This is the air inlet and front face for the right-hand fan of a server, and it comes out forward together with the fan. Datum: centreline x = 0, floor's underside z = 0, y back from the front face. Right is as seen from the rear, so x runs to the left as seen from the front.

- Drive bezel ends at x = 76. A control housing stands in front from x = 217.5 outward, and the unit must draw out past it.
- Cover underside z = 86.5 and floor top z = 1. Both take an M3 screw at x = 147.5, y = 7.
- Drive wall: face at y = 10, M3 thread at x = 82.5, z = 43.5.
- Fan plate: two M3 standoffs end at y = 1, at x = 115.5, z = 21 and 66.
- Handle: two M4 screws at x = 187.5, z = 20 and 70, through a steel bar 12 x 3 x 81 that is welded upright behind the face.

A pull of 100 N on the handle must not bend it. Fingers stay out and air gets in. It is seen, so it should be black. 2,000 a year.

Air and fingers settle the face: hexagons 5 mm across at 5.5 x 6.3 mm pitch. That leaves 1.3 mm webs in 1 mm steel and opens 62% of the patterned area. One hexagon tool in the turret punch makes them all. Around each screw the pattern stops, which leaves a flat land.

The webs are too weak for a handle, so the bar carries the pull to the top and bottom, where the sheet is folded back 15 mm. Each fold has a tapped collar for its screw, 40 mm from the handle. At 50 N a fold that gives 50 x 40 / 37.5 = 53 MPa, well below yield.

The third screw sits on a tab folded back 9 mm into a recess, where it reaches the drive wall. The right edge stops at x = 217, 0.5 mm clear of the control housing.

The sheet is plain DC01, powder coated black after the bar is welded on, with threads masked.

The model, in FreeCAD:

```python
"""Right grille. Here y runs forward, and the front face lies at y = 800."""

from math import cos, hypot, pi, sin
import FreeCAD as App
import Part
from FreeCAD import Vector

DEPTH = 800
HEIGHT = 87.5
T = 1  # sheet, and inside bend radius
BEND = 2 * T
LAP = 12  # twice the tab's run along the face
LID_Z = HEIGHT - T
FRONT_SCREW_X, FRONT_SCREW_Y = 147.5, 793
M3 = 3
COLLAR_H = 1
SINK_D, SINK_HOLE = 5, 3.6  # undercut countersunk M3 heads
FRONT_Z = 43.5  # middle of the front
GRILLE_X, RECESS, TAB_X, TAB_H = (76.5, 217), 9, 90, 14
HEX_AF, HEX_PITCH, HEX_FIRST, HEX_COUNT = 5, (5.5, 6.3), (83, 8.8), (24, 12)
HANDLE_X, HANDLE = 187.5, dict(span=50, tap=4)
HANDLE_Z = 45
HANDLE_SCREWS = [(HANDLE_X, HANDLE_Z + v * HANDLE["span"] / 2) for v in (1, -1)]  # x, z
GRILLE_SCREW = (82.5, FRONT_Z)
PLATE_SCREWS = [(115.5, FRONT_Z + v * 22.5) for v in (1, -1)]
BACK = Vector(0, -1, 0)


def honeycomb():
    lands = PLATE_SCREWS + HANDLE_SCREWS
    cells = [(HEX_FIRST[0] + HEX_PITCH[0] * i, HEX_FIRST[1] + HEX_PITCH[1] * (j + i % 2 / 2))
             for i in range(HEX_COUNT[0]) for j in range(HEX_COUNT[1] - i % 2)]
    return [(x, z) for x, z in cells if all(hypot(x - u, z - v) > 7.2 for u, v in lands) and (x > TAB_X + 8 or abs(z - FRONT_Z) > TAB_H - 1)]


def countersinks(body, places, y):
    """Countersunk holes from the front, at places given as x, z."""
    for x, z in places:
        top = Vector(x, y, z)
        body = body.cut(Part.makeCylinder(SINK_HOLE / 2, T, top, BACK))
        body = body.cut(Part.makeCone(SINK_D / 2, 0, SINK_D / 2, top, BACK))
    return body


def folded(points, run, outer, inner):
    """Sheet section extruded along run, rounded at the outer and inner corners, given by index."""
    body = Part.Face(Part.makePolygon(points + points[:1])).extrude(run)
    for radius, corners in ((BEND, outer), (T, inner)):
        middles = [points[i] + run * 0.5 for i in corners]
        edges = [e for e in body.Edges if any(e.CenterOfMass.isEqual(m, 1e-5) for m in middles)]
        body = body.makeFillet(radius, edges)
    return body


# front channel
x = GRILLE_X[0]
grille = folded(
    [
        Vector(x, DEPTH - 15, T),
        Vector(x, DEPTH, T),
        Vector(x, DEPTH, LID_Z),
        Vector(x, DEPTH - 15, LID_Z),
        Vector(x, DEPTH - 15, LID_Z - T),
        Vector(x, DEPTH - T, LID_Z - T),
        Vector(x, DEPTH - T, 2 * T),
        Vector(x, DEPTH - 15, 2 * T),
    ],
    Vector(GRILLE_X[1] - GRILLE_X[0], 0, 0),
    outer=(1, 2),
    inner=(5, 6),
)

# opening around the tab
opening = Part.makeBox(
    TAB_X + BEND + T - GRILLE_X[0], T, TAB_H + 3,
    Vector(GRILLE_X[0], DEPTH - T, FRONT_Z - (TAB_H + 3) / 2),
)

# recessed tab
z = FRONT_Z - TAB_H / 2
tab = folded(
    [
        Vector(TAB_X + LAP / 2, DEPTH, z),
        Vector(TAB_X, DEPTH, z),
        Vector(TAB_X, DEPTH - RECESS, z),
        Vector(GRILLE_X[0], DEPTH - RECESS, z),
        Vector(GRILLE_X[0], DEPTH - RECESS - T, z),
        Vector(TAB_X + T, DEPTH - RECESS - T, z),
        Vector(TAB_X + T, DEPTH - T, z),
        Vector(TAB_X + LAP / 2, DEPTH - T, z),
    ],
    Vector(0, 0, TAB_H),
    outer=(1, 5),
    inner=(2, 6),
)
grille = grille.cut(opening).fuse(tab).removeSplitter()

grille = countersinks(grille, PLATE_SCREWS, DEPTH)
grille = countersinks(grille, [GRILLE_SCREW], DEPTH - RECESS)

# drawn collars, tapped M3, in the lower and upper folds
for z in (2 * T, LID_Z - T - COLLAR_H):
    collar = Part.makeCylinder((M3 + T) / 2, COLLAR_H, Vector(FRONT_SCREW_X, FRONT_SCREW_Y, z))
    grille = grille.fuse(collar)
grille = grille.removeSplitter()
grille = grille.cut(Part.makeCylinder(M3 / 2, HEIGHT, Vector(FRONT_SCREW_X, FRONT_SCREW_Y, 0)))

# handle screw holes and honeycomb
holes = [
    Part.makeCylinder((HANDLE["tap"] + 0.5) / 2, T, Vector(x, DEPTH, z), BACK)
    for x, z in HANDLE_SCREWS
]
r = HEX_AF / cos(pi / 6) / 2
for x, z in honeycomb():
    corners = [Vector(x + r * cos(i * pi / 3), DEPTH, z + r * sin(i * pi / 3)) for i in range(6)]
    holes.append(Part.Face(Part.makePolygon(corners + corners[:1])).extrude(BACK * T))
grille = grille.cut(holes)

result = grille
Part.show(result)
```
